Ten times a year a painting robot needs a door for the locker that holds its paint pump, in an opening 330 mm wide and 700 mm high over the outsides of its 2 mm walls. From the opening's lower corner on the hinge side, with u across, v up and w outward from the walls' edge, three hinges sit on the side face u 0 at v 80, 350 and 620, each with two M4 screws 26 mm apart in height at w 8; on the far side a draw latch at v 380 hooks over an edge at w 20 with 500 N. The pump's motor lies behind v 27 to 157, and a fan at v 260 draws 135 m³/h past it; paint splashes, and the whole opening must be clear when the door stands open. The deck under the locker runs out to w 10 at v 0. The pump runs on 230 V, so an earth wire ends on an M6 stud on the door's inner face, at u 35, v 290.

The latch wants an edge 20 mm out and the hinges want a side face, so the door is a shallow pan: 2 mm mild steel, laser-cut, folded on all four sides and coated. The 20 mm rim meets the locker's edge at the top and both sides, and stiffens the sheet. At the latch, the hook bears where the bend runs out into the flat face, 4 mm in from the outside and so 3 mm off the rim's middle. Over the hook's 20 mm width, 500 N presses the rim with 500 / (20 × 2) = 12.5 MPa and bends it with 500 × 3 / (20 × 2² / 6) = 112.5 MPa. That makes 125 MPa, against a yield of 235 MPa.

It measures 330 × 698 mm, which leaves 2 mm free at the bottom, so that the door swings clear of the deck.

Six holes in the rim on the hinge side take clinch nuts, because 2 mm of sheet is too thin for M4 threads. The earth wire's stud, M6 × 12, is welded on before the door is coated, and is masked from the coat; the model leaves it out.

The fan's air must come in at the motor. Seven slots of 220 × 8 mm, from v 60 to 200, give 122 cm². At 135 m³/h the air passes them at about 3 m/s. They are cut by the laser in the same run as the outline. The edges of outline and slots are brushed to a 0.3 mm break, since this is a door that hands hold.

The model, in build123d:

```python
"""Locker door, in the robot's own coordinates: the brief's u is 145 - x, v is z - 500 and w is y - 325."""

import math
from types import SimpleNamespace as Sizes
from build123d import *

X, Y, Z = Vector(1, 0, 0), Vector(0, 1, 0), Vector(0, 0, 1)
ADD, CUT = Mode.ADD, Mode.SUBTRACT
SIDES = (-1, 1)  # here they only count a sheet's two skins
CLINCH = {3: 4.2, 4: 5.4, 5: 6.4, 6: 8.7}  # holes for self-clinching nuts, which carry every thread in thin sheet
EDGE_BREAK = 0.3  # on cut edges that a hand meets
SHEET = 2


def grid(us, vs):
    return [(u, v) for u in us for v in vs]


def on_x(x, spots):
    return [(x, y, z) for y, z in spots]


def on_y(y, spots):
    return [(x, y, z) for x, z in spots]


def at(point, z=Z, x=None):
    """A place with its z axis along z."""
    return Plane(point, x_dir=x or (Y if abs(Vector(z).X) > 0.9 else X), z_dir=z).location


FRAME_OUT = 120
DECK_Z = 500
DOOR_HINGE = Sizes(length=52, width=18, t=4, rise=4, r=3.5, screws=grid((-13, 13), (10,)), stop=120)  # lugs on both leaves meet at this angle
PC_DOOR = 20
PC_HINGES = (1325, 1548)
PC_HINGE_Y = -313
LOCKER = Sizes(x=(-185, 145), y=(FRAME_OUT, 325), z=(DECK_Z, 1200))
LOCKER_HINGE_Y = 323
LOCKER_HINGES = (580, 850, 1120)


def rounded(corners):
    """A flat face in x and y through corners (x, y) or (x, y, radius)."""
    points, runs = [Vector(*c[:2]) for c in corners], []
    for k, (p, c) in enumerate(zip(points, corners)):
        if len(c) < 3 or not c[2]:
            runs.append((p, None, p))
            continue
        a, b = (points[k - 1] - p).normalized(), (points[(k + 1) % len(points)] - p).normalized()
        half = math.acos(a.dot(b)) / 2
        runs.append((p + a * c[2] / math.tan(half), p + (a + b).normalized() * (c[2] / math.sin(half) - c[2]), p + b * c[2] / math.tan(half)))
    edges = []
    for (start, middle, end), (onward, _, _) in zip(runs, runs[1:] + runs[:1]):
        if middle is not None:
            edges.append(Edge.make_three_point_arc(start, middle, end))
        if (onward - end).length > 1e-6:
            edges.append(Edge.make_line(end, onward))
    return Face(Wire(edges))


def oblong(u0, u1, v0, v1, r=0):
    return [(u0, v0, r), (u1, v0, r), (u1, v1, r), (u0, v1, r)]


def sketch(way, level, corners):
    """An outline square to "x" (in y and z), "y" (in x and z) or "z" (in x and y)."""
    return {"x": Plane.YZ.offset(level), "y": Plane.XZ.offset(-level), "z": Plane.XY.offset(level)}[way] * rounded(corners)


def slab(way, start, end, corners, mode=ADD):
    extrude(sketch(way, start, corners), end - start, dir={"x": X, "y": Y, "z": Z}[way], mode=mode)


def block(x0, x1, y0, y1, z0, z1, mode=ADD):
    with Locations(((x0 + x1) / 2, (y0 + y1) / 2, (z0 + z1) / 2)):
        Box(abs(x1 - x0), abs(y1 - y0), abs(z1 - z0), mode=mode)


def rods(d, points, way, length, mode=ADD):
    with Locations(*[at(Vector(p) + way * length / 2, way) for p in points]):
        Cylinder(d / 2, length, mode=mode)


def holes(d, points, way, depth):
    rods(d, points, way, depth, CUT)


def flange(t, start, end, out, up, height):
    """A square bend and its leg. start, end: where the bend begins, on the face away from up; height: over all."""
    start, end = Vector(start), Vector(end)
    section = Face(Wire([Edge.make_three_point_arc((0, 0), (2 * t * math.sqrt(0.5), 2 * t - 2 * t * math.sqrt(0.5)), (2 * t, 2 * t)),
                         *Wire.make_polygon([(2 * t, 2 * t), (2 * t, height), (t, height), (t, 2 * t)], close=False).edges(),
                         Edge.make_three_point_arc((t, 2 * t), (t * math.sqrt(0.5), 2 * t - t * math.sqrt(0.5)), (0, t)), Edge.make_line((0, t), (0, 0))]))
    extrude(Plane(start, x_dir=out, z_dir=out.cross(up)) * section, (end - start).length, dir=(end - start).normalized())


def break_edges(part, size, over=0):
    """The cut edges of a sheet's outline and windows that are longer than over, brushed on both skins; size 0 leaves the piece as it is cut."""
    if not size:
        return
    faces, cut = [(face, set(face.edges())) for face in part.faces().sort_by(SortBy.AREA)], []
    for _ in SIDES:
        skin = [faces.pop()]
        for face, edges in skin:  # it runs on over the bends
            for other in [(f, rim) for f, rim in faces if any(f.normal_at(e @ 0.5).dot(face.normal_at(e @ 0.5)) > 0.999 for e in rim & edges)]:
                faces.remove(other)
                skin.append(other)
        cut += [e for face, _ in skin for e in face.edges() if e.length > over and not e.is_closed and sum(e in rim for _, rim in skin) == 1]
    chamfer(cut, size)


def door_hinge_screws(way, y=PC_HINGE_Y, levels=PC_HINGES):
    return [(y + way * v, z + u) for z in levels for u, v in DOOR_HINGE.screws]


def locker_hinge_screws(way):
    return door_hinge_screws(-way, LOCKER_HINGE_Y, LOCKER_HINGES)


LOCKER_FACE = LOCKER.y[1] + PC_DOOR


def pan(case, face, inward):
    """A door with a rim on all four sides, which meets the locker's edge at the top and both sides."""
    t = SHEET
    x0, x1, z0, z1 = case.x[0] + 2 * t, case.x[1] - 2 * t, case.z[0] + 3 * t, case.z[1] - 2 * t
    block(x0, x1, face, face + inward * t, z0, z1)
    for a, b, out in (((x0, z0), (x0, z1), -X), ((x1, z0), (x1, z1), X), ((x0, z0), (x1, z0), -Z), ((x0, z1), (x1, z1), Z)):
        flange(t, *on_y(face, [a, b]), out, Y * inward, PC_DOOR)


edge = EDGE_BREAK

with BuildPart() as door:
    pan(LOCKER, LOCKER_FACE, -1)
    holes(CLINCH[4], on_x(LOCKER.x[1], locker_hinge_screws(-1)), -X, SHEET)
    for z in range(560, 700, 22):  # air comes in at the pump's motor, and leaves by the fan
        slab("y", LOCKER_FACE - SHEET, LOCKER_FACE, oblong(-130, 90, z, z + 8, 4), CUT)
    break_edges(door.part, edge)

result = door.part
```
